Two of these stand at the ends of a monitor's control strip, so 8,000 a year. They keep a flat surface, such as another cart's edge, at least 10 mm away from the controls. The tallest control stands 16 mm out of the strip.

Measure from the strip's face. Each piece is held from behind by two M4 screws, one 24 mm above the other, which come 5.7 mm through the face. It seats on the ends of two steel sleeves, 6 mm across, flush with the face. An overhang begins 7 mm above the upper screw and reaches 20 mm out.

People also lift by it: 82 N upward. A knock from the side is 100 N at its outermost part. It is touched daily and wiped with disinfectant.

One bent rod does the whole job: mild steel, 8 mm, shaped into a U whose legs are 24 mm apart, then plated against wiping and handling.

The bar's centre line is 34 mm out, so its front is at 38 mm, 22 mm beyond the tallest control. The bends have a centre-line radius of 8 mm, one rod diameter.

The side knock is the worst load. Two legs share 100 × 34 = 3,400 N·mm. At the tapped end, an 8 mm rod with a 4 mm bore has a section modulus of 47 mm³, so the stress is 1,700 / 47 = 36 MPa. The joints on the 6 mm sleeves are weaker: only the screws' tension keeps them closed, so they are to be tested. A 6 mm rod would leave only 1 mm of wall round the M4 thread; this one leaves 2 mm. The upper leg clears the overhang by 3 mm.

Each end is tapped 8 mm deep, enough for the 5.7 mm of screw, and drilled to 11 mm.

The model, in OpenSCAD:

```openscad
/*
Guard handle. The strip's face is at z = 0, with z pointing out of it and y up; the lower screw is on the z axis.

strip_y, handle_y and handle_z are places in the cabinet: y runs from its front toward the rear, z upward. Only their differences shape the part.
*/

$fn = 96;
eps = 0.01;

strip_y = 20;
rod = 8;
handle_z = [14, 38];
handle_y = -14;
handle_r = 8;

handle_pitch = handle_z[1] - handle_z[0];
handle_reach = strip_y - handle_y;
handle_tap = 8;
handle_drill = 11;

module leg() {
    cylinder(d = rod, h = handle_reach - handle_r + eps);
}

module bend(start) {
    rotate([90, 0, 90])
        rotate(start)
            rotate_extrude(angle = 90)
                translate([handle_r, 0])
                    circle(d = rod);
}

module grip() {
    translate([0, handle_r - eps, handle_reach])
        rotate([-90, 0, 0])
            cylinder(d = rod, h = handle_pitch - 2 * handle_r + 2 * eps);
}

module tapped() {
    rotate_extrude()
        polygon([[0, -eps], [2, -eps], [2, handle_tap], [1.65, handle_tap], [1.65, handle_drill], [0, handle_drill + 1]]);  // M4
}

difference() {
    union() {
        leg();
        translate([0, handle_r, handle_reach - handle_r]) bend(90);
        grip();
        translate([0, handle_pitch - handle_r, handle_reach - handle_r]) bend(0);
        translate([0, handle_pitch, 0]) leg();
    }
    tapped();
    translate([0, handle_pitch, 0]) tapped();
}
```
